- Gives a ceramic blade tip a thread, so that a small plastic finger can be screwed on and replaced. The ceramic can't be tapped.
- Datum: underside of the blade tip, which is 1.2 mm thick. The holes in blade and finger will be made to suit this part.
- Finger: lies on top of the tip, 2.25 mm high. Its countersunk M1.6 x 3 screw comes from above, with its head 0.05 mm under the finger's top.
- Two of these parts must also locate each finger sideways.
- Load: a knock of 24 N on a finger, shared by two.
- Nothing may stand out below the blade, where another wafer passes.
- Clean-room air, isopropanol wipes.
- 1,200 a year.

A thread that the screw pulls upward should be held by shape, not by adhesive alone. So this is a headed bush, pushed in from below and bonded.

The body is 3.2 mm across, which leaves a 0.8 mm wall around the M1.6 thread. The head is 3.9 mm, with a 0.2 mm rim and a 45° cone below the body. The cone seats in a countersink, and the underside lies flush.

The length is 1.7 mm: 1.2 mm through the ceramic, and 0.5 mm above it to locate the finger. A 12 N share of the knock presses on that collar with 12 / (3.2 x 0.5) = 7.5 MPa, which plastic can take.

The screw's tip ends 0.4 mm above the underside, which leaves about 1.1 mm of full thread engaged, some three turns.

It is turned, tapped and parted off in one chucking. I choose 303 stainless because it cuts freely and doesn't rust.

CAD program (OpenSCAD, mm):

```openscad
// Tip insert.

$fn = 96;

eps = 0.01;

TIP_T = 1.2;
FINGER_SCREW = 1.6;
INSERT_D = 3.2;
INSERT_HEAD_D = 3.9;
INSERT_RIM = 0.2;
INSERT_PROUD = 0.5;  // what stands proud locates the finger

// (radius, z) from the head up.
function insert_flank() =
    let (head = INSERT_HEAD_D / 2, body = INSERT_D / 2)
    [
        [head, 0],
        [head, INSERT_RIM],
        [body, INSERT_RIM + head - body],
        [body, TIP_T + INSERT_PROUD]
    ];

module insert() {
    difference() {
        rotate_extrude()
            polygon(concat([[0, 0]], insert_flank(), [[0, TIP_T + INSERT_PROUD]]));
        translate([0, 0, -eps])
            cylinder(d = FINGER_SCREW, h = TIP_T + INSERT_PROUD + 2 * eps);
    }
}

insert();
```
